- The long arm of an inert training dummy under a drone. It shows the outline of a pipe, and nothing may ever pass through it.
- It lies in a seat for 25 mm round stock and is held by two U-bolts for 25 mm pipe, 25 mm to each side of the seat's middle.
- Datum: the seat's middle. One end lies 40 mm to one side of it, the other 460 mm to the other, toward the drone's tail.
- The far end carries a disc, 75 mm across and 1 mm thick, with a 1 mm washer and an M5 x 10 screw on the axis.
- Load: its own weight and the disc's, at about nine times gravity in a hard landing.
- Outdoors, dry. It should be light and not conduct. 2,000 a year.

A tube would be lighter, but a tube is a passage. The boom is solid rod, so there is none to open up.

Phenolic laminate is stiff, doesn't conduct, and weighs about half as much as aluminium. A rod of 25 x 500 mm comes to some 0.35 kg. In a hard landing, the 435 mm beyond the rear U-bolt bend it with about 6.5 N m. Over a section modulus of 1534 mm³ that is 4 MPa, far below what the laminate bears.

The U-bolts set the diameter, so stock rod is used as it comes: sawn to length, with no mould and no turning. The only machining is an M5 thread, 11 mm deep, in the far end. It takes the 8 mm of screw left below disc and washer. Two U-bolts hold the rod by friction, so it needs no cross holes.

The part in FreeCAD (millimetres):

```python
"""Dummy boom. It runs up z from its short end: the seat's middle lies at z = 40, the threaded far end at z = 500."""

import math
import FreeCAD as App
import Part
from FreeCAD import Vector

PITCH = {2.5: 0.45, 3: 0.5, 4: 0.7, 5: 0.8}
BOOM_D = 25
BOOM_L = 500
tan = lambda a: math.tan(math.radians(a))


def tapped(z, size, length, past=2.5):
    """A tapped hole down from z, with its drill point; a thread stands at its major diameter."""
    r, depth = round(size - PITCH[size], 2) / 2, length + past
    point = r * tan(31)
    thread = Part.makeCylinder(size / 2, length + 0.5, Vector(0, 0, z - length))
    core = Part.makeCylinder(r, depth, Vector(0, 0, z - depth))
    tip = Part.makeCone(0, r, point, Vector(0, 0, z - depth - point))
    return [thread, core, tip]


def make_dummy_boom():
    boom = Part.makeCylinder(BOOM_D / 2, BOOM_L)  # solid rod
    for bit in tapped(BOOM_L, 5, 11, 3):
        boom = boom.cut(bit)
    return boom.removeSplitter()


result = make_dummy_boom()
Part.show(result)
```
